- Forearm of a research robot, from elbow to wrist. Heights count down from the elbow axis, which lies 10 mm ahead of the tube's own axis.
- Elbow side: a drum 65 mm across and 57 mm wide on the elbow axis. From it a neck comes down, 44 mm wide, from 24 mm ahead of the tube's axis to 20 mm behind, ending at 76 mm. An M5 thread lies in each side of the neck, on the tube's axis, at 67 mm. The drum turns between the upper arm's two cheeks, 58 mm apart and 70 mm across, and the elbow folds forward by 120 degrees.
- Wrist side: a ring 85 mm across, with its shoulder at 182 mm. Its spigot, 79.7 mm across, stands 20 mm up into the tube, with twelve M3 threads: six round it at each of 5 and 15 mm above the shoulder.
- A 58 mm wrist motor stands inside. Its 4 mm cable comes in from above, 12 mm to one side and 29 mm behind the axis.
- The elbow gives 27 N m at its peak; 2 kg hangs at the wrist.
- 80 a year, no moulds.

Without a mould, a tube with a socket, ears and cross bosses in one piece has to be printed. PA12 powder does that without supports, and is light at the end of an arm.

The neck enters a socket 28 mm deep, with 0.1 mm of play and walls of about 3.9 mm once it is filed. Powder printing only holds some 0.3 mm, so a socket printed with that play could come out 0.1 mm too narrow for the neck: it is printed 0.3 mm narrower both ways, at 43.9 mm, and filed to fit. The elbow's torque acts fore and aft, so the socket's front and back walls must carry it, by way of its corners. 27 N m over 28 mm puts up to 960 N on the lower edge. Windows 19 mm deep would take the corners away from 61.5 to 72.5 mm, and with walls of 2.4 mm the two strips left there, 3.5 x 2.4 mm each, would bear it with 57 MPa, where printed PA12 breaks at about 48. So the four windows are cut only 4 mm deep, which opens the tube's wall and leaves the socket whole. Each side wall then takes 480 N over the socket's lower half, 14 mm. The neck's edge presses 2 mm beside the wall's middle, so it bends the wall as well: 9 MPa of pull and 28 of bending make 37. Walls of 2.4 mm would bear 61. The two M5 screws come in from the sides and hold the tube on. Their heads bear inside 16 mm bosses, on 13 mm of nylon, so they do not pull through the wall.

Below the closed top the tube is 85 mm outside and 80 mm inside. Its 2.5 mm wall just takes a countersunk M3 head, which is 1.9 mm deep. Twelve screws spread the wrist's load.

Ears rise beside the neck, 0.3 mm clear of it, and follow the drum at 0.8 mm. A 9 mm hole in the top passes the cable. The outside is painted white.

The model, in FreeCAD:

```python
"""Forearm tube. About its own axis, which lies ELBOW_AHEAD behind the elbow."""

import FreeCAD as App
import Part
from FreeCAD import Vector

ELBOW_AHEAD = 10  # the elbow lies ahead of both tubes, so that it folds to 120 degrees
GAP = 0.5  # between links that turn on each other
CLEAR = {2: 2.4, 2.5: 2.9, 3: 3.4, 4: 4.5, 5: 5.5, 6: 6.6}
CAP_HEAD = {2: 3.8, 2.5: 4.5, 3: 5.5, 4: 7, 5: 8.5, 6: 10}  # ISO 4762
SUNK_HEAD = 2.24  # ISO 10642, times the thread
FORK = 58  # between the upper arm's two cheeks, where drum and ears turn
TUBE_BORE = 80
TUBE_SCREWS = (5, 15)
FOREARM_WAY = (-12, 29)
FOREARM_D = 85
FOREARM_TOP = 48
FOREARM_SEAM = 182
ELBOW_DRUM_R, CRADLE_NECK, CRADLE_END, CRADLE_SCREW = 32.5, (44, 48), 76, 67
SOCKET_WALL = 4  # from the neck to the socket's outside
SOCKET_UNDER = 0.05  # the socket is printed this much under the neck on each side, and filed to 0.1 over it
NECK_CLEAR = 0.3  # what stands beside the neck above the socket needs no filing
X, Z = Vector(1, 0, 0), Vector(0, 0, 1)


def Turned(*corners):
    """A body of revolution about z, from its corners (radius, z)."""
    points = [Vector(x, 0, z) for x, z in corners]
    face = Part.Face(Part.makePolygon(points + points[:1]))
    return face.revolve(Vector(0, 0, 0), Z, 360)


def Block(x, y, z):
    """A box between its limits in x, y and z."""
    (x0, x1), (y0, y1), (z0, z1) = sorted(x), sorted(y), sorted(z)
    return Part.makeBox(x1 - x0, y1 - y0, z1 - z0, Vector(x0, y0, z0))


def both(half):
    return -half, half


def placed(shape, places):
    return [shape.transformed(p.toMatrix()) for p in places]


def countersink(places, d, depth):
    head, shank = SUNK_HEAD * d / 2, CLEAR[d] / 2
    # the cone runs on 1 mm outside the face
    tool = Turned((0, 1), (head + 1, 1), (shank, shank - head), (shank, -depth), (0, -depth))
    return placed(tool, places)


def counterbore(places, d, above, depth):
    """The places are where the heads bear."""
    head, shank = CAP_HEAD[d] / 2 + 0.5, CLEAR[d] / 2
    tool = Turned((0, above), (head, above), (head, 0), (shank, 0), (shank, -depth), (0, -depth))
    return placed(tool, places)


def radial(d, z, angles):
    """Places round a tube, by their angle from the front. Their z points out of the tube."""
    front = App.Placement(Vector(0, -d / 2, z), App.Rotation(X, 90))
    return [App.Placement(Vector(0, 0, 0), App.Rotation(Z, a)) * front for a in angles]


def tube_screws(d, seam):
    return [s for up in TUBE_SCREWS for s in radial(d, up - seam, range(30, 360, 60))]


def tube_windows(places, wide, high, deep=7):
    window = Block(both(wide / 2), both(high / 2), (-deep, 1))
    corners = [e for e in window.Edges if e.BoundBox.ZLength > deep]
    return placed(window.makeFillet(2, corners), places)


r, bore, (wide, deep) = FOREARM_D / 2, TUBE_BORE / 2, CRADLE_NECK

tube = Turned(
    (0, -FOREARM_TOP),
    (r - 4, -FOREARM_TOP),
    (r, -FOREARM_TOP - 4),
    (r, -FOREARM_SEAM + 0.5),
    (r - 0.5, -FOREARM_SEAM),
    (bore + 0.5, -FOREARM_SEAM),
    (bore, -FOREARM_SEAM + 0.5),
    (bore, -FOREARM_TOP - 6),
    (bore - 2, -FOREARM_TOP - 4),
    (0, -FOREARM_TOP - 4),
)
socket = Block(both(wide / 2 + SOCKET_WALL), (-deep / 2 - SOCKET_WALL, deep / 2 - 4 + SOCKET_WALL), (-FOREARM_TOP, -CRADLE_END))  # the socket of the cradle
tube = tube.fuse(socket).removeSplitter()
boss = Part.makeCylinder(8, 2 * (bore + 0.5), Vector(-bore - 0.5, 0, -CRADLE_SCREW), X)
tube = tube.fuse(boss).removeSplitter()

# ears beside the cradle's neck
half = FORK / 2 - GAP
outline = [(-30, -FOREARM_TOP), (26, -FOREARM_TOP), (24, -14), (-32, -18)]
points = [Vector(-half, y, z) for y, z in outline]
ears = Part.Face(Part.makePolygon(points + points[:1])).extrude(Vector(2 * half, 0, 0))
ears = ears.cut(Part.makeCylinder(ELBOW_DRUM_R + 0.8, 2 * half + 2, Vector(-half - 1, -ELBOW_AHEAD, 0), X))
tube = tube.fuse(ears).removeSplitter()

tube = tube.cut(Block(both(wide / 2 + NECK_CLEAR), (-50, 50), (-FOREARM_TOP, 0)))
tube = tube.cut(Block(both(wide / 2 - SOCKET_UNDER), (SOCKET_UNDER - deep / 2, deep / 2 - 4 - SOCKET_UNDER), (-FOREARM_TOP, -CRADLE_END)))
tube = tube.removeSplitter()
tube = tube.fuse(Block(both(3), (-deep / 2 - 2.5, -deep / 2 - NECK_CLEAR), (-FOREARM_TOP, 11 - FOREARM_TOP))).removeSplitter()

cuts = tube_windows(radial(FOREARM_D, -CRADLE_SCREW, range(45, 360, 90)), 20, 11, 4)  # through the tube's wall, and short of the socket's corners
cuts += counterbore(radial(FOREARM_D - 14, -CRADLE_SCREW, (90, 270)), 5, 8, 14)
cuts.append(Part.makeCylinder(9 / 2, 5, Vector(*FOREARM_WAY, -FOREARM_TOP - 5)))
cuts += countersink(tube_screws(FOREARM_D, FOREARM_SEAM), 3, 5)
for tool in cuts:
    tube = tube.cut(tool)

result = tube.removeSplitter()
Part.show(result)
```
